This part carries a conveyor drum on its shaft: it centres in the drum's end plate and passes 1,200 N m of bending, reversed at every turn, into an S355 steel shaft. Measured from the end plate's outer face, the shaft has a 69.95 mm seat running from 3 mm on the bearing side to 38 mm inside the drum, and an 86 mm collar on the bearing side whose shoulder, with a 1 mm corner radius, must be stopped at that 3 mm. The end plate offers a 175 H8 bore with a 1.5 mm chamfer and six tapped M20 holes at 60° on a 225 mm circle, solid between them; everything outside it must stay within a 310 mm circle. Fitters must be able to force the part out of a rusted bore with M20 screws and a spanner. It works outdoors in wet stone dust, and 200 are needed a year.

The reversing moment has to cross from shaft to flange without a crack starting, so the joint shapes this part. I weld on both sides and make it of S355, flame cut from 35 mm plate and turned.

- **Bearing side:** a 12 mm deep, 45° groove surrounds the collar, with a 2 mm gap at its floor, so the weld fuses deep into the plate. The floor also stops the collar. A 1 mm high land, 130 mm across, lets the back be faced without cutting the weld.
- **Bore:** 70 mm, with a 1.5 mm chamfer that clears the shaft's corner radius and a 3 mm bevel for the drum-side weld.
- **Spigot:** 175 h8, 17 mm high. Its 1 mm root radius clears the end plate's chamfer.
- **Rim:** 275 × 14 mm, which leaves 14 mm of metal either side of six 22 mm bolt holes. On the back these are only deburred, to keep the bolt heads' seat.
- **Removal:** three M20 tapped holes midway between bolts push against solid plate.

CAD program (build123d, mm):

```python
"""Flange."""

from build123d import *

FLANGE_D = 275
RIM_T = 14
SPIGOT_H = 17
SPIGOT_D = 175 - 0.032  # ISO 286 175 h8, in the H8 bore of the drum's end plate
ROOT_R = 1  # the drum's bore needs a chamfer of 1.5 to clear it
EDGE_CHAMFER = 0.8
BORE_D = 70  # ISO 286 70 H8
BORE_CHAMFER = 1.5  # clears the radius at the shaft's shoulder
WELD_BEVEL = 3  # in the bore's mouth, filled by the stub's weld
LAND_D, LAND_H = 130, 1  # stays round the collar's weld when the back is faced after welding
GROOVE_H, GROOVE_GAP = 12, 2  # ISO 9692-1 single bevel of 45 degrees round the collar, which stands on its floor
HOLE_CIRCLE = 225
BOLT_COUNT = 6
BOLT_HOLE_D = 22  # ISO 273 medium, for M20
JACK_COUNT = 3
JACK_D = 20
JACK_ANGLE = 180 / BOLT_COUNT  # midway between two bolts
MOUTH_D = 24.5  # countersinks in the mounting face
DEBURR = 0.3  # only this on the back, where the bolts' heads bear
LAND_Z = -RIM_T - LAND_H
SHOULDER_Z = LAND_Z + GROOVE_H
COLLAR_D = 86
BOLT_HOLES = PolarLocations(HOLE_CIRCLE / 2, BOLT_COUNT).locations
JACK_HOLES = PolarLocations(HOLE_CIRCLE / 2, JACK_COUNT, start_angle=-JACK_ANGLE).locations


def corner(sketch, d, z):
    """The corner of a half section at diameter d and height z."""
    return sketch.vertices().sort_by_distance((d / 2, z))[0]


def groove_section():
    """Half section of the weld groove in the flange's back, outside the collar."""
    r = COLLAR_D / 2
    return (r, LAND_Z), (r + GROOVE_GAP + GROOVE_H, LAND_Z), (r + GROOVE_GAP, SHOULDER_Z), (r, SHOULDER_Z)


with BuildPart() as flange:
    with BuildSketch(Plane.XZ) as section:
        with Locations((BORE_D / 2, 0)):
            Rectangle((FLANGE_D - BORE_D) / 2, RIM_T, align=(Align.MIN, Align.MAX))
            Rectangle((SPIGOT_D - BORE_D) / 2, SPIGOT_H, align=Align.MIN)
        Polygon((COLLAR_D / 2, LAND_Z), (LAND_D / 2, LAND_Z), (LAND_D / 2 + LAND_H, -RIM_T), (COLLAR_D / 2, -RIM_T), align=None)
        with Locations((0, LAND_Z)):
            Rectangle(COLLAR_D / 2, GROOVE_H, align=Align.MIN, mode=Mode.SUBTRACT)
        Polygon(*groove_section(), align=None, mode=Mode.SUBTRACT)
        fillet(corner(section, SPIGOT_D, 0), ROOT_R)
        for d, z in (FLANGE_D, -RIM_T), (FLANGE_D, 0), (SPIGOT_D, SPIGOT_H):
            chamfer(corner(section, d, z), EDGE_CHAMFER)
        chamfer(corner(section, BORE_D, SHOULDER_Z), BORE_CHAMFER)
        chamfer(corner(section, BORE_D, SPIGOT_H), WELD_BEVEL)
    revolve()
    for places, d in (BOLT_HOLES, BOLT_HOLE_D), (JACK_HOLES, JACK_D):
        for face, mouth_d in (Plane.XY, MOUTH_D), (-Plane.XY.offset(-RIM_T), d + 2 * DEBURR):
            with Locations(places), Locations(face):
                CounterSinkHole(d / 2, mouth_d / 2, RIM_T, counter_sink_angle=90)

result = flange.part
```
